A spray gun's paint cup has a pin on each side, and a strap hooks under both to hold the lid down. That makes 40,000 pins a year.

Distances run outward from the cup's outer wall. The wall is stainless sheet, only 0.5 mm thick, with a 4 mm hole. The strap's leg is 1.5 mm steel with its inner face at 5 mm. Its hook is a slot 8.5 mm high. To come off, the strap must be able to sink 1.5 mm from the place where it bears on the pin's underside.

Each pin is pulled up, toward the rim, with 30 N in use and about 60 N when somebody overtightens the lid. The hole is below the paint's level in a full cup, so the joint must not leak. Thinner runs over it, inside and out.

The thin wall decides the fixing and the foot. A tail through the 4 mm hole is riveted over inside to a 6 mm head, with sealant under it. Outside, a collar 8.5 mm across and 3 mm long spreads the tilt of the load over the sheet. It ends 2 mm short of the strap.

The pin itself is 6.5 mm across. In the 8.5 mm slot that leaves 2 mm, so the strap can sink its 1.5 mm with some to spare. It reaches 10.5 mm from the wall, 4 mm beyond the strap's outer face, so the leg cannot easily slip off the end, which is chamfered.

At 60 N the wall's edge sees 60 / (4 × 0.5) = 30 MPa in bearing. I cold head the pin from C260 brass, which is ductile enough to head and then to rivet, and nickel plate it.

CAD program (CadQuery, mm):

```python
"""Cup pin."""

import cadquery as cq


def collar(d, z0, z1, edge=0.3):
    """A round with both edges broken."""
    return [(d - 2 * edge, z0), (d, z0 + edge), (d, z1 - edge), (d - 2 * edge, z1)]


WALL = 0.5
CUP_PIN_D = 6.5
CUP_PIN = [*collar(8.5, 0, 3), (CUP_PIN_D, 3), *collar(CUP_PIN_D, 3, 10.5, 0.6)[2:]]
RIVET_D, RIVET_GRIP = 4, WALL + 0.1
RIVET = [(5, -RIVET_GRIP - 1.2), (6, -RIVET_GRIP - 0.7), (6, -RIVET_GRIP), (RIVET_D, -RIVET_GRIP), (RIVET_D, 0)]

outline = RIVET + CUP_PIN

result = (
    cq.Workplane("XZ")
    .polyline([(0, outline[0][1]), *[(d / 2, z) for d, z in outline], (0, outline[-1][1])])
    .close()
    .revolve(360, (0, 0, 0), (0, 1, 0))
)
```
